Each driven wheel of a barn cleaning robot bolts to a flange on its hub. The hub is a turned piece of its own; design the flange that goes on it.

- Datum: the wheel's axis and the face on which the wheel sits.
- The hub has a spigot 93.8 mm across that passes through the flange, and a 98 mm shoulder behind it.
- The wheel's 8 mm disc is centred by the same spigot and held by five M14 × 25 bolts on a 140 mm circle.
- The wheel's rim, 195 mm inside, surrounds the flange.
- Torque: 550 N m if one wheel has all the grip.
- Wheel load: 5.5 kN, acting 29 mm inboard of the face.
- Slurry, hosing, frost.
- 240 a year.

Turning hub and flange in one would start from bar 180 mm thick and make most of it into chips. A separate ring, laser-cut from 15 mm S355 and welded to the hub, saves that.

The 15 mm follow from the bolts. After the wheel's disc, 17 mm of thread are left, so an M14 bolt fills the whole thickness, a little more than its own diameter. 550 N m on the 70 mm bolt radius is 7.9 kN, or 1.6 kN a bolt.

The ring is 180 mm across, which leaves 13 mm of metal outside the threads and 7.5 mm to the rim all round. The 94.2 mm bore slips over the spigot. The five holes are drilled and tapped after welding, so the heat can't pull them out of place, and the piece is zinc-plated.

The part in CadQuery (millimetres):

```python
"""Hub flange. The wheel sits on the face at z = 15; the face at z = 0 lies against the hub's shoulder."""

import cadquery as cq

WHEEL_PCD, WHEEL_PILOT, WHEEL_BOLTS = 140, 94, 5  # five-hole farm wheel face, 94 x 140
HUB_FLANGE_D = 180
HUB_FLANGE_T = 15

result = (
    cq.Workplane("XY")
    .circle(HUB_FLANGE_D / 2)
    .circle((WHEEL_PILOT + 0.2) / 2)
    .polarArray(WHEEL_PCD / 2, 0, 360, WHEEL_BOLTS)
    .circle(14 / 2)
    .extrude(HUB_FLANGE_T)
)
```
